Near the tip of a drone's tail fin, a rib keeps the two skins apart and ties them to the fin's spar. Here s runs outward along the fin, y runs aft and z is measured from the chord plane.

- Station s 420, where the chord runs from y 1,309.5 to 1,472.2.
- Symmetrical section; the room between the skins is about 15.9 mm at its deepest, and shrinks towards the tip. This counts the 0.08 mm by which each skin stands further from the chord plane than the section gives, to leave room for glue.
- A web joining the skins has its front face 44 mm ahead of the trailing edge. Stay clear of it.
- Spar: round tube of 10 mm at y 1,349, z 0, leaning 8 degrees aft as it goes outward.
- Skins and spar are bonded on.
- The whole fin carries 23 N, of which this rib takes less than half.
- Keep it light: it sits far behind the balance point.
- 80 a year.

Less than 12 N on a rib nearly 16 mm deep needs very little, so I take 3 mm birch plywood, cut by laser. It is light, and glue holds well on its edge.

The fin narrows outward and a laser cuts square edges. I therefore draw the outline for the rib's outer face, at s 421.5, 0.03 mm inside the section. With the 0.08 mm by which each skin stands off, that leaves 0.11 mm for the bond. Towards the tail the sweep makes the room grow outward instead, and there the rib's inner face still has about 0.07 mm. It then enters without forcing the skins apart. It ends 46.3 mm ahead of the trailing edge, about 2 mm short of the web.

The spar crosses at 8 degrees, so a round hole would bind: through 3 mm of wood the tube needs 10 / cos 8° + 3 × tan 8° = 10.5 mm fore and aft. The hole is a slot of 10.9 x 10.2 mm.

Behind the spar a window of about 46 x 6 mm saves weight and leaves at least 3 mm of wood under each skin. Ahead of it there is too little length for another.

The model, in FreeCAD:

```python
"""Outer fin rib. x runs outward from the middle of its thickness, which is at s 420; y and z are those of the fin."""

import math
import FreeCAD as App
import Part
from FreeCAD import Vector

PLY = 3
TAIL_FOIL = [(s, h, -h) for s, h in ((0, 0), (0.5, 0.9), (2, 1.7), (5, 2.6), (10, 3.5), (18, 4.4), (28, 4.9), (40, 4.9), (52, 4.4), (64, 3.7), (76, 2.6), (88, 1.3), (100, 0))]
SKIN = 0.9
TAIL_ROOT = 56
TAIL_LEAD = 1187
TAIL_TRAIL = 1421
TAIL_SWEEP = 18.6
RUDDER_SWEEP = 8
TAIL_SPAR_Y = 1298
TAIL_SPAR_D = 10
FIN_RIB_XS, FIN_RIB_WINDOWS = (61, 420), (9, 6)
FIN_BOND = 0.03  # how far the rib's outline lies inside the section
RUDDER_CHORD = 36


def tan(degrees):
    return math.tan(math.radians(degrees))


def between(rows, where):
    """A table's columns at any value of its first one, on curves that never overshoot the rows."""
    k = min(max(sum(r[0] <= where for r in rows) - 1, 0), len(rows) - 2)
    width = rows[k + 1][0] - rows[k][0]
    t = (where - rows[k][0]) / width

    def slope(i, column):
        near = [(b[column] - a[column]) / (b[0] - a[0]) for a, b in zip(rows[max(i - 1, 0):i + 1], rows[max(i - 1, 0) + 1:i + 2])]
        return 2 * near[0] * near[-1] / (near[0] + near[-1]) if near[0] * near[-1] > 0 else 0

    return [(1 + 2 * t) * (1 - t) ** 2 * rows[k][c] + t * (1 - t) ** 2 * width * slope(k, c) + t * t * (3 - 2 * t) * rows[k + 1][c] + t * t * (t - 1) * width * slope(k + 1, c)
            for c in range(1, len(rows[0]))]


def curve(points, first, last):
    """A smooth cubic spline through points one unit of parameter apart, with the given end derivatives."""
    factors, rests = [0.0], [first]
    for before, after in zip(points[:-2], points[2:]):
        pivot = 4 - factors[-1]
        rests.append(((after - before) * 3 - rests[-1]) * (1 / pivot))
        factors.append(1 / pivot)
    slopes = [last]
    for factor, rest in zip(factors[::-1], rests[::-1]):
        slopes.append(rest - slopes[-1] * factor)

    poles = []
    for point, slope in zip(points, slopes[::-1]):
        poles += [point - slope * (1 / 3), point + slope * (1 / 3)]
    poles[0], poles[-1] = points[0], points[-1]
    spline = Part.BSplineCurve()
    spline.buildFromPolesMultsKnots(poles, [4] + [2] * (len(points) - 2) + [4], [float(i) for i in range(len(points))], False, 3)
    return spline.toShape()


def foil_sides(table, lead, trail, grow, short):
    """Upper and lower side as (y, z), nose to tail: grow outside the skin's inner face, and ending short of the trailing edge."""
    chord, sides = trail - lead - 2 * SKIN, []
    last = 100 - 100 * max(short - SKIN, 0) / chord
    rooted = [(math.sqrt(r[0]), *r[1:]) for r in table]
    stations = [s if s <= 40 else 40 + (s - 40) * (last - 40) / 60 for s, _, _ in table]
    for column, way in ((0, 1), (1, -1)):
        def spot(s):
            return Vector(lead + SKIN + chord * s / 100, chord * between(rooted, math.sqrt(s))[column] / 100, 0)

        along = [Vector(0, way, 0)] + [(spot(s + 0.05) - spot(s - 0.05)).normalize() for s in stations[1:]]
        points = [spot(s) + Vector(-t.y, t.x, 0) * (way * grow) for s, t in zip(stations, along)]
        sides.append([(p.x, p.y) for p in points])
    return sides


def foil_edge(x, side):
    points = [Vector(x, y, z) for y, z in side]
    return curve(points, Vector(0, 0, points[1].z - points[0].z), points[-1] - points[-2])


def foil_wire(x, sides):
    upper, lower = sides
    tail = Part.LineSegment(Vector(x, *upper[-1]), Vector(x, *lower[-1])).toShape()
    return Part.Wire([foil_edge(x, upper), tail, foil_edge(x, lower)])


def tail_edges(s):
    return TAIL_LEAD + (s - TAIL_ROOT) * tan(TAIL_SWEEP), TAIL_TRAIL + (s - TAIL_ROOT) * tan(RUDDER_SWEEP)


RUDDER_NOSE = RUDDER_CHORD * TAIL_FOIL[-3][1] / (100 - TAIL_FOIL[-3][0]) + SKIN
FIN_SHORT = RUDDER_CHORD + RUDDER_NOSE + 2.5


def window(y, width, height, radius):
    box = Part.makeBox(PLY, width, height, Vector(-PLY / 2, y - width / 2, -height / 2))
    return box.makeFillet(radius, [e for e in box.Edges if e.BoundBox.XLength > PLY / 2])


def slot(y, width, height):
    x, r = -PLY / 2, height / 2
    front, rear = y - width / 2 + r, y + width / 2 - r
    outline = Part.Wire([
        Part.LineSegment(Vector(x, front, r), Vector(x, rear, r)).toShape(),
        Part.Arc(Vector(x, rear, r), Vector(x, rear + r, 0), Vector(x, rear, -r)).toShape(),
        Part.LineSegment(Vector(x, rear, -r), Vector(x, front, -r)).toShape(),
        Part.Arc(Vector(x, front, -r), Vector(x, front - r, 0), Vector(x, front, r)).toShape(),
    ])
    return Part.Face(outline).extrude(Vector(PLY, 0, 0))


def tail_spar_y(s):
    return TAIL_SPAR_Y + (s - TAIL_ROOT) * tan(RUDDER_SWEEP)


def fin_section(s, bond):
    return Part.Face(foil_wire(-PLY / 2, foil_sides(TAIL_FOIL, *tail_edges(s), -bond, FIN_SHORT + 3)))


outer = True

s = FIN_RIB_XS[outer]
(lead, trail), spar = tail_edges(s), tail_spar_y(s)
edges = [lead + 22, spar - 12, spar + 12, trail - FIN_SHORT - 22]

rib = fin_section(s + PLY / 2, FIN_BOND).extrude(Vector(PLY, 0, 0))
rib = rib.cut(slot(spar, TAIL_SPAR_D + 0.9, TAIL_SPAR_D + 0.2))
for front, rear in zip(edges[::2], edges[1::2]):
    if rear - front > 10:
        rib = rib.cut(window((front + rear) / 2, rear - front, FIN_RIB_WINDOWS[outer], 2.5))

result = rib
Part.show(result)
```
